Doll's letters, 25 mm wide, are sorted in a row of pigeonholes between two end walls whose inner faces are 101.4 mm apart. This upright divides the row into three equal bays; with two in each desk, we need 600 a year. It stands on a fixed shelf, against the case back, with a board 53 mm overhead, and the drop-down front shuts 43.5 mm ahead of the back. A horizontal shelf, 1.5 mm thick and 34 mm deep, crosses it centred 30 mm up. That shelf is slotted from its front edge, so only its rear 16.2 mm remains solid where the two cross. The set is glued up on the bench and then slid into the case. The letters weigh next to nothing.

With almost no load, the upright can be as thin as it can be handled and slotted: 1.5 mm spruce. Two of them leave bays of (101.4 - 3) / 3 = 32.8 mm, with room for tweezers beside a 25 mm letter.

It is 34 mm deep, flush with the crossing shelf, which leaves 9.5 mm free behind the shut front. Its height of 52.4 mm gives 0.6 mm for sliding the glued set under the board above.

A slot from the back edge interlocks with the shelf's own slot, so the pieces hold each other square while the glue sets. It is 1.6 mm wide for the 1.5 mm shelf. The straight part runs 17 mm, past the 16.2 mm that the shelf needs, and the cutter's round end lies beyond it. The piece is sawn square and slotted on the router.

The part in OpenSCAD (millimetres):

```openscad
// Partition.

$fn = 96;

STILE_T = 4;
DIVIDER_T = 2;
GLUE_GAP = 0.1;
SAW_PLAY = 0.6;  // room round a sawn piece that goes in between others
TIER_H = 20;
FALL_TIER_H = 63;
TIERS = 3;
PLINTH_H = 13;
TIER_Z = [for (i = [0 : TIERS - 1]) PLINTH_H + DIVIDER_T + i * (TIER_H + DIVIDER_T)];
FALL_Z = TIER_Z[TIERS - 1] + TIER_H + DIVIDER_T;
FALL_T = 5;
HEEL = 7;
PIVOT_Y = STILE_T / 2;
PIVOT_Z = FALL_Z + HEEL;
FALL_BACK = FALL_T - PIVOT_Y;
SHELF_Z = PIVOT_Z + FALL_BACK - DIVIDER_T;
THIN_T = 1.5;  // pigeonholes and drawer walls
PIGEON_D = 34;
PIGEON_SHELF_Z = 30;
PIGEON_Z = SHELF_Z + DIVIDER_T;
PIGEON_H = FALL_Z + FALL_TIER_H - PIGEON_Z - SAW_PLAY;
SLOT_W = THIN_T + GLUE_GAP;
SLOT_L = PIGEON_D / 2;
depth = PIGEON_D;

module slot() {
    translate([0, PIGEON_SHELF_Z])
        hull()
            for (y = [-SLOT_L, SLOT_L])
                translate([y, 0])
                    circle(d = SLOT_W);
}

module piece() {
    rotate([90, 0, 90])
        linear_extrude(height = THIN_T, center = true)
            difference() {
                translate([-depth, 0])
                    square([depth, PIGEON_H]);
                slot();
            }
}

piece();
```
